- **What it does:** holds the rim of a 450 mm barrow wheel to its hub, as one of six.
- **Datum:** wheel axis; the spoke lies on a radius.
- **Inner neighbour:** an iron hub with a 14 H7 socket. The mouth is at radius 39 mm and the parallel part ends at radius 16 mm, in a 118° drill point with a 5 mm vent through it.
- **Outer neighbour:** a steel hoop, bore 437 mm, 40 mm wide. It may not be pierced.
- **Loads:** 3 kN along the spoke. In other cases bending reaches an estimated 46 N m at the hub and 60 N m near the rim.
- **Fit:** no looseness at either end, and a definite stop in the socket.
- **Surroundings:** rain, mud and knocks.
- **Quantity:** 12,000 a year.

Twelve thousand a year pays for heading dies, so the spoke is cropped from 14.29 mm wire and formed cold. C10C is soft enough to head and low enough in carbon to weld.

The hoop can't be pierced, so the outer end is a flat 25 mm foot to be welded round its edge. A 9 mm flare leads out of the rod without a sharp corner. The foot's face lies at radius 218.14 mm, where its edges just touch the hoop's 218.5 mm inner radius.

The inner end is sized to 14.06 mm, a press fit in the socket. It has a short lead-in, and a cone that bottoms on the drill point round the vent.

Direct load gives only 19 MPa. Bending governs: 46 N m is about 168 MPa at the hub, and 60 N m about 210 MPa under the flare. That neck has the least margin and needs testing.

CAD program (FreeCAD, mm):

```python
"""Spoke."""

import FreeCAD as App
import Part
from FreeCAD import Vector
from math import atan2, cos, hypot, radians, sin, sqrt, tan

WHEEL_D = 450
RIM_T = 6.5
TREAD_R = WHEEL_D / 2
SEAT_R = TREAD_R - RIM_T
HUB_D = 78
SOCKET_D = 14  # reamed H7
SOCKET_DEPTH = 23
DRILL_POINT = 118
POINT_SLOPE = 1 / tan(radians(DRILL_POINT / 2))
SOCKET_END_R = HUB_D / 2 - SOCKET_DEPTH
SPOKE_D = 14.29  # 9/16 inch
FOOT_D = 25
FOOT_T = 2.5
FLARE_L = 9
FOOT_R = sqrt(SEAT_R ** 2 - (FOOT_D / 2) ** 2)  # the hoop bears on the foot's edge
SPOKE_FIT_D = SOCKET_D + 0.06
SPOKE_CONE_DS = (6, 13.2)
LEAD_IN_L = 1.5


def spoke_outline():
    """Half the outline of a spoke, from its inner end to its foot."""
    cone = [Vector(d / 2, 0, SOCKET_END_R - (SOCKET_D - d) / 2 * POINT_SLOPE) for d in SPOKE_CONE_DS]
    fit = [
        Vector(SPOKE_FIT_D / 2, 0, SOCKET_END_R + LEAD_IN_L),
        Vector(SPOKE_FIT_D / 2, 0, HUB_D / 2),
        Vector(SPOKE_D / 2, 0, HUB_D / 2 + LEAD_IN_L),
    ]
    flare_start = Vector(SPOKE_D / 2, 0, FOOT_R - FOOT_T - FLARE_L)
    flare_end = Vector(FOOT_D / 2, 0, FOOT_R - FOOT_T)

    # the flare leaves the spoke tangentially
    flare_w = (FOOT_D - SPOKE_D) / 2
    half_angle = atan2(flare_w, FLARE_L)
    flare_r = hypot(flare_w, FLARE_L) / (2 * sin(half_angle))
    flare_mid = flare_start + Vector(flare_r * (1 - cos(half_angle)), 0, flare_r * sin(half_angle))

    inner_end = Vector(0, 0, cone[0].z)
    shank = Part.makePolygon([inner_end, *cone, *fit, flare_start])
    flare = Part.Arc(flare_start, flare_mid, flare_end).toShape()
    foot = Part.makePolygon([flare_end, Vector(FOOT_D / 2, 0, FOOT_R), Vector(0, 0, FOOT_R), inner_end])
    return Part.Wire([*shank.Edges, flare, *foot.Edges])


spoke = Part.Face(spoke_outline()).revolve(Vector(0, 0, 0), Vector(0, 0, 1), 360)

result = spoke
Part.show(result)
```
